A drone's battery has 20 upright cells with four more lying beneath them. I need the part that carries and separates the two layers. Datum: battery axis, z = 0 at the welded straps under the upright cells.

- Upright cells, 18.5 mm across: one central, six at radius 19.5, thirteen at radius 40.7. Half of them vent downward, and leads leave some of the straps from below. Bonded combs and the straps make them one stiff block, and this part is glued to its lowest straps.
- Lying cells, 65 long, along y: x = ±9.7 and ±28.3, z = −10.3. The two pairs must be insulated from each other.
- Battery manager: 52 × 36 mm, hung below the lying cells.
- Shell: bore 101 mm at its foot and 101.3 at z = 0, floor at z = −17.5, open to radius 45 but for six screw ears, and to 69.6 × 67 mm at the corners.
- Leads rise at the rim at 215°, 242°, 270° and 298°; the block is lowered past them.

The 24 cells weigh 1.1 kg; take 5 g at touchdown, 54 N. Cells may reach 70 °C. 300 a year.

Vents, bays, a shelf and posts in one insulating piece would need a costly mould. At 300 a year I print it from PA12 powder, which bears 70 °C.

The top is a 1 mm floor, 100.8 mm across, with a 9 mm hole under each upright cell, for its vent or a lead. Short posts between the outer cells centre the block. Four notches are open at the rim, so the finished block slides down past the leads.

Below stand two walls, 3 mm thick, on either side of the middle. Each has two bays shaped to the lying pairs, so the cells are held about halfway to each end, and their ends stay free for welding. A bay 18.6 mm high would leave a cell 0.1 mm; printed PA12 strays by 0.3 mm, so some cells would not go in. The bays are therefore 18.9 mm high, and have 0.3 mm more on their outer side too. A loose cell could then reach x = ±34.65 at the shell's floor, where the opening ends at ±34.8: 0.15 mm is too little for such a print. So the cells must be glued in, held up and toward the middle while the glue sets, which keeps them within ±34.1. A 0.8 mm wall stands between one pair and the other. If it were only as long as the shelf is wide, 36 mm, the cells would have just 0.9 mm of air between them over the last 14.5 mm at each end. So it runs on to y = ±32.5, from z = −7 to −13.6 there, which leaves room for leads above and below it. Its corners are rounded, for a lead bends down past its end.

The walls' outer ends stand on the shell's floor beside its opening, with about 38 mm² for 54 N, or 1.4 MPa. Over the bays nothing is left of the walls, only the 1 mm floor, so it is the stiff block of upright cells that spans from end to end. Between them a 1.2 mm shelf hangs through the opening and carries the manager.

CAD program (CadQuery, mm):

```python
"""Cell cradle."""

import math
import cadquery as cq

Z_CORE_TOP = 545
BATTERY_PITCH = 110
Z_BATTERY_TOP = Z_CORE_TOP + BATTERY_PITCH
WALL = 2
NECK_TOP = 15.1
LID_H = 7.7
TRAY_GAP = 0.5
CELL_D, CELL_L, CELL_PITCH, POCKET_D = 18.5, 65, 19.5, 18.7  # 18650 cells
OUTER_CELLS = 13
OUTER_CELL_R = CELL_PITCH / 2 / math.sin(math.pi / OUTER_CELLS)
STRAP_T = 0.3
TRAY_R, TRAY_FLOOR, TRAY_POST_H, CELL_VENT_D, WIRE_WAY_R, WIRE_WAY_D = 50.4, 1, 5, 9, 46.6, 5.2
SHELF_T = 1.2
BAY_ROOM = 0.3  # below the lying cells and outside them, for printed PA12 strays by as much
BARRIER_T, BARRIER_H, BARRIER_CORNER_R = 0.8, 6.6, 2  # the wall between the pairs, and its height beyond the shelf
MANAGER_L = 52
MANAGER_W = 36
Z_TRAY = Z_BATTERY_TOP - LID_H - TRAY_GAP - TRAY_FLOOR
Z_CRADLE = Z_TRAY - CELL_L - 4 * STRAP_T
LYING_DROP = TRAY_FLOOR + CELL_D / 2 + 0.05
SHELF_DROP = LYING_DROP + POCKET_D / 2 + BAY_ROOM + SHELF_T


def polar(r, angle):
    return r * math.cos(math.radians(angle)), r * math.sin(math.radians(angle))


UP = (True, True, False)

CELL_STEP = 360 / OUTER_CELLS
OUTER = [polar(OUTER_CELL_R, 90 + k * CELL_STEP) for k in range(OUTER_CELLS)]
INNER = [polar(CELL_PITCH, a) for a in range(30, 360, 60)]
LYING_X = [28.3, 9.7, -9.7, -28.3]
CUSP_X = (LYING_X[0] + LYING_X[1]) / 2
WAY_AZIMUTHS = [270 + k * CELL_STEP for k in (-2, -1, 0, 1)]


def cover_outline(r):
    """Its wire ways are open at the rim, so the finished block slides down past the leads that rise there."""
    ways = [cq.Location((*polar(WIRE_WAY_R + 4, a), 0), (0, 0, 1), a) for a in WAY_AZIMUTHS]
    return (
        cq.Sketch()
        .circle(r)
        .push([*OUTER, *INNER, (0, 0)])
        .circle(CELL_VENT_D / 2, mode="s")
        .reset()
        .push(ways)
        .slot(8, WIRE_WAY_D, mode="s")
        .reset()
    )


def cell_cover():
    """An insulating floor with a vent under each cell, and posts that stand between the outer ones."""
    return (
        cq.Workplane("XY")
        .placeSketch(cover_outline(TRAY_R))
        .extrude(-TRAY_FLOOR)
        .pushPoints([polar(WIRE_WAY_R + 0.5, 270 + k * CELL_STEP) for k in range(2, OUTER_CELLS - 2)])
        .circle(WIRE_WAY_D / 2)
        .extrude(TRAY_POST_H)
    )


foot, shelf = Z_CRADLE - (Z_CORE_TOP + NECK_TOP + WALL), MANAGER_L + 4
bay_d = CELL_D + 0.1 + 2 * BAY_ROOM

leg = (
    cq.Workplane("XZ", origin=(0, -(MANAGER_W / 2 - 3), 0))
    .polyline([
        (-45, -TRAY_FLOOR),
        (45, -TRAY_FLOOR),
        (45, -foot),
        (shelf / 2, -foot),
        (shelf / 2, -SHELF_DROP),
        (-shelf / 2, -SHELF_DROP),
        (-shelf / 2, -foot),
        (-45, -foot),
    ])
    .close()
    .extrude(3)
    # a bay for each lying pair, closed above by the floor
    .pushPoints([(s * (CUSP_X + BAY_ROOM / 2), -LYING_DROP) for s in (-1, 1)])
    .slot2D(LYING_X[0] - LYING_X[1] - BAY_ROOM + bay_d, bay_d)
    .cutBlind(3)
)

# the manager's shelf, and the wall between the pairs
base = cq.Workplane("XY", origin=(0, 0, -SHELF_DROP))
manager_shelf = base.box(shelf, MANAGER_W, SHELF_T, centered=UP)
wall = base.box(BARRIER_T, MANAGER_W, SHELF_DROP - TRAY_FLOOR, centered=UP)

# that wall runs on to the cells' ends, between the leads
barrier = (
    cq.Workplane("XY", origin=(0, 0, -LYING_DROP))
    .box(BARRIER_T, CELL_L, BARRIER_H)
    .edges("|X")
    .fillet(BARRIER_CORNER_R)
)

result = (
    cell_cover()
    .union(leg)
    .union(leg.mirror("XZ"))
    .union(manager_shelf)
    .union(wall)
    .union(barrier)
)
```
